Two of these hold a 19 kg battery pack down in a vehicle that bounces over rough ground.

- The pack is 240 mm wide. A foam pad, 220 mm long and 7 mm thick when squeezed, lies between pack and strap.
- Two posts with M6 threads stand 142 mm either side of the pack's middle, their tops level with the pad's top. They are welded in place, so allow for their error.
- M6 spacers, 10 mm across flats and 15 mm long, screw down on top and carry a shelf.
- A lifting handle on the pack's top begins 40 mm from the strap's middle line.
- The hull's walls stand 177 mm either side of the middle.
- Load: the pack thrown up at 2 g, 373 N in all. The two straps lie 115 mm behind and 145 mm ahead of its middle, so the nearer one takes 208 N.
- Indoors, slightly damp. 600 a year.

A flat bar across both posts is the simplest clamp, because post tops and pad lie level. The pad spreads the 208 N over 220 mm. Half of it, 104 N, acts 87 mm from each post and bends the middle with 9.0 N·m.

In a section of 30 x 4 mm that is 113 MPa. S355 stays far below yield, and the bar springs back after each jolt. The 30 mm width leaves 25 mm to the handle, and the thickness raises the shelf by only 4 mm.

The blank is laser-cut, 304 mm long with 5 mm corners, and ends 25 mm short of the hull's walls. Its two holes are 7.4 mm for M6, which takes up the error of the welded posts and still leaves the spacers a seat. It is zinc plated against the damp.

CAD program (CadQuery, mm):

```python
"""Battery strap."""

import cadquery as cq

WIDE = {5: 6.2, 6: 7.4, 8: 9.5}  # clearance holes over threads that a weldment carries
STRAP = (30, 4)
STRAP_POST_Y = 142

t = STRAP[1]

result = (
    cq.Workplane("XY")
    .rect(STRAP[0], 2 * STRAP_POST_Y + 20)
    .extrude(t)
    .edges("|Z")
    .fillet(5)
    .cut(
        cq.Workplane("XY")
        .pushPoints([(0, -STRAP_POST_Y), (0, STRAP_POST_Y)])
        .circle(WIDE[6] / 2)
        .extrude(t)
    )
)
```
